The shelf for a robot's wire feeder sticks out far behind its last support, and its tail carries the welding hoses. It needs propping from below, on one side only.

Start from the corner where a 30 mm square post meets the underside of a 30 mm square shelf rail. From there the post hangs down 214 mm, and the rail runs 400 mm back from the post's rear face. The hose clamp pulls on the shelf 338 mm back. Post and rail are aluminium, lie in one plane and are welded. Allow 300 N of pull in any direction as the arm moves. The prop may not be wider than the post, so that the frame's sides stay flush. The elbow's cover lies inward of it and below, over 40 mm away. 300 a year.

A diagonal from the post to the rail turns the shelf's bending into a push along one strut. It meets the rail 316 mm back and the post 190 mm down, at 31° to the rail. The cut end covers the rail from about 287 to 345 mm, so it props the rail level with the hose clamp. On the post, 6 mm stay free below it for the weld.

With 300 N at the clamp, the strut carries at most 300 × 338 / 316 / sin 31° = 620 N. A 30 × 30 × 3 tube has 324 mm², so that is only 2 MPa. The size follows from the neighbours instead: it is as wide as post and rail, so the sides lie flush and clear the cover.

The tube is 6063-T6, which welds to the frame. Two mitre cuts on the saw make the part, one for the upright face and one for the level one, 369 mm apart along its middle.

CAD program (OpenSCAD, mm):

```openscad
// Shelf brace, drawn lying along X. The origin is the middle of its cut on the post,
// 190 below the corner of post and rail; +X runs up to the rail, and +Y is the upper side.

$fn = 96;

SHELF_Z = 319;
BAR = [30, 30, 3, 2];  // width, height, wall, corner radius
POST_LOW = 105;
BRACE_ANGLE = 31;
BRACE_Z = POST_LOW + 24;
BRACE_L = (SHELF_Z - BRACE_Z) / sin(BRACE_ANGLE);

foot = 20 * tan(BRACE_ANGLE);
head = 20 * tan(BRACE_ANGLE - 90);

// A square-bored tube along X, from x0 to x1.
module tube(size, x0, x1) {
    w = size[0];
    h = size[1];
    wall = size[2];
    r = size[3];
    translate([x0, 0, 0])
        rotate([90, 0, 90])
            linear_extrude(height = x1 - x0)
                difference() {
                    offset(r = r) offset(delta = -r) square([w, h], center = true);
                    square([w - 2 * wall, h - 2 * wall], center = true);
                }
}

intersection() {
    tube(BAR, -40, BRACE_L + 40);

    // The slanting cuts on the post and under the rail.
    translate([0, 0, -20])
        linear_extrude(height = 40)
            polygon([
                [-foot, -20],
                [BRACE_L - head, -20],
                [BRACE_L + head, 20],
                [foot, 20]
            ]);
}
```
